- Shields the motor under a milk mixer from splashes, and stiffens the bracket that the mixer stands on.
- Datum: motor axis and the top of the bracket's plate.
- Bracket: 3 mm stainless angle, 100 wide, bent with an inside radius of 4. Its plate reaches 50 in front of the axis, with both front corners cut off from 27 to 50. Its upright leg has its front face 64 behind the axis and runs down 96.
- Motor: 90 across and 120 long, hung under the plate. Its screws and cables come from below, and it needs air.
- Load: the mixer's weight, and about 150 N when a jar is pressed on above.
- Milk, detergent and hosing. A door stands 20 in front of the plate.
- 800 a year.

One folded sheet does both jobs. Its two sides run from the plate's underside back to the upright leg, so once welded they are the bracket's gussets. Pressing on the jar bends the corner by 150 × 0.064 = 9.6 N m, and the sides keep it from nodding.

The sheet is 1.52 mm 304, laser cut with four bends that follow the plate's outline, including its cut corners. Outside it is 100 wide, which leaves 3.5 beside the motor for air.

It hangs down to 140 below the datum, 17 past the motor's end. That hides the screw heads and cable from splashes, while the open bottom lets in air, cables and a long hexagon key. The two upper rear corners are clipped by 5 to clear the bracket's bend.

The model, in CadQuery:

```python
"""Mixer cowl."""

import math

import cadquery as cq

SHEET = 1.52
PLATE = 3.04
BEND = 2
RECESS = -46
MIXER_Y = -113

COWL_HALF, COWL_FACET = 50, 27

w, f, back = COWL_HALF, COWL_FACET, RECESS - MIXER_Y - PLATE


def prism(w, f, r):
    """A block with a faceted front, its bends rounded to r."""
    return (
        cq.Workplane("XY", origin=(0, 0, -140))
        .polyline([(-w, back), (-w, -f), (-f, -w), (f, -w), (w, -f), (w, back)])
        .close()
        .extrude(140 - PLATE)
        .edges("|Z and (not >Y)")
        .fillet(r)
    )


# The facets bend by 45 degrees, so the inside corners shift by tan(22.5) of the sheet
inside = prism(w - SHEET, f - SHEET * math.tan(math.pi / 8), BEND)
corner = (
    cq.Workplane("YZ")
    .polyline([(back - 5, -PLATE), (back, -PLATE), (back, -PLATE - 5)])
    .close()
    .extrude(w, both=True)
)
cowl = prism(w, f, BEND + SHEET).cut(inside).cut(corner)

result = cowl
```
